Three pairs of rods carry the moving plate of a small delta robot. The plate holds the motor that turns the suction nozzle. Heights in mm from the wrist plane.

- Wrists: three level axes at 120°, each 33 from the centre and square to its radius. Each runs in two flanged bearings 9 x 17 x 5 (flange 19 x 1.1), outer faces 22 apart.
- Rods end 30 either side of each wrist's middle and swing 37° sideways over it.
- Motor: 20 mm square, 28 long, shaft out of both ends; 15 mm pilot, four M2 on a 16 mm square. Its mounting face is at -9, looking down.
- A sensor bracket stands on top, above one wrist's inner side: two M2 at 20 out, 6.5 either side.
- A fixed lip passes beneath at -14, no nearer than 15 to the centre.
- Load 0.5 kg, and an estimated 48 N along each wrist axis.
- Every gram is accelerated.
- 200 a year.

The three wrist axes must keep their angles to each other, so body and lugs are one piece of 7075. It is milled from above and below, then each lug is bored from both sides with the piece indexed by 120°.

The body is a disc 38 mm across and 24 mm high. A square pocket lets the motor down onto a 3 mm floor. That puts the underside at -12 and leaves 2 mm to the lip below. A 15.04 mm bore centres the motor's pilot.

Each lug is 22 mm wide, so the bearing flanges lie flush in its faces. Two M3 screws beside each bearing hold the flange against the thrust along the axis. The flange's recess begins 23 mm from the centre, outside the disc. The upper outer corner of each lug has a radius of 10 mm, because the rods swing across it; the lower one has 6 mm.

The model, in CadQuery:

```python
"""Platform."""

import cadquery as cq

PITCH = {2: 0.4, 3: 0.5}
CLEARANCE = {2: 2.4}
LEAD_IN = 0.3
POINT = 0.3  # of a 118 degree drill, in diameters
WRIST_R = 33
BLOCK, BLOCK_W, BLOCK_R = 24, 22, 6  # bearing block at each elbow and wrist
BEARING_D = 17
BEARING_LIP = 19
LIP_T = 1.1
KEEPER = 8.3
SEAT_D = BEARING_D - 0.01
LIP_SEAT = BEARING_LIP + 0.3
PLATFORM_R, PLATFORM_FLOOR, LUG_R = 19, 3, 10  # the rods swing over each lug's upper corner
STEPPER_W = 20
STEPPER_PILOT = 15
STEPPER_PITCH = 16
STEPPER_Z, STEPPER_SEAT = PLATFORM_FLOOR - BLOCK / 2, STEPPER_PILOT + 0.04
FEELER_X = 13


def tapped(m, points, plane, depth):
    """Blind tapped holes, with their drill points, sunk from points on plane."""
    pilot, pilot_depth = m - PITCH[m], depth + 3 * PITCH[m]
    hole = (
        cq.Workplane("XZ")
        .polyline([
            (0, 0), (m / 2, 0), (m / 2, -depth), (pilot / 2, -depth),
            (pilot / 2, -pilot_depth), (0, -pilot_depth - POINT * pilot),
        ])
        .close()
        .revolve(360, (0, 0), (0, 1))
        .val()
    )
    return plane.pushPoints(points).eachpoint(lambda loc: hole.moved(loc), True)


def bearing_seats():
    """The seats of two flanged bearings through a block."""
    half, bore, lip = BLOCK_W / 2, SEAT_D / 2, LIP_SEAT / 2
    side = [(0, half), (lip, half), (lip, half - LIP_T), (bore + LEAD_IN, half - LIP_T), (bore, half - LIP_T - LEAD_IN)]
    return (
        cq.Workplane("XY", origin=(WRIST_R, 0, 0))
        .polyline(side + [(r, -y) for r, y in side[::-1]])
        .close()
        .revolve(360, (0, 0), (0, 1))
    )


def make_platform():
    lug = (
        cq.Workplane("XY")
        .box(WRIST_R + BLOCK / 2, BLOCK_W, BLOCK, centered=(False, True, True))
        .edges(">X and <Z").fillet(BLOCK_R)
        .edges(">X and >Z").fillet(LUG_R)
    )
    platform = cq.Workplane("XY").circle(PLATFORM_R).extrude(BLOCK / 2, both=True)
    for k in range(3):
        platform = platform.union(lug.rotate((0, 0, 0), (0, 0, 1), 120 * k))
    platform = (
        platform.edges("|Z")
        .edges(cq.selectors.BoxSelector((-PLATFORM_R, -PLATFORM_R, -BLOCK), (PLATFORM_R, PLATFORM_R, BLOCK)))
        .fillet(4.2)
    )

    pocket = (
        cq.Workplane("XY", origin=(0, 0, STEPPER_Z))
        .rect(STEPPER_W + 0.6, STEPPER_W + 0.6)
        .extrude(BLOCK)
        .edges("|Z").fillet(3.2)
    )
    bottom = cq.Workplane("XY", origin=(0, 0, -BLOCK / 2))
    pilot = bottom.circle(STEPPER_SEAT / 2).extrude(BLOCK)
    stepper_screws = (
        bottom.rarray(STEPPER_PITCH, STEPPER_PITCH, 2, 2)
        .circle(CLEARANCE[2] / 2)
        .extrude(PLATFORM_FLOOR)
    )
    feeler_taps = tapped(
        2, [(FEELER_X + 7, 6.5), (FEELER_X + 7, -6.5)],
        cq.Workplane("XY", origin=(0, 0, BLOCK / 2)), 4.5,
    )
    platform = platform.cut(pocket).cut(pilot).cut(stepper_screws).cut(feeler_taps)

    # The two screws that hold each bearing's flange.
    keepers = tapped(
        3, [(KEEPER, -KEEPER), (-KEEPER, KEEPER)],
        cq.Workplane("XZ", origin=(WRIST_R, -BLOCK_W / 2, 0)), 7,
    )
    wrist = bearing_seats().union(keepers).union(keepers.mirror("XZ"))
    for k in range(3):
        platform = platform.cut(wrist.rotate((0, 0, 0), (0, 0, 1), 120 * k))
    return platform


result = make_platform()
```
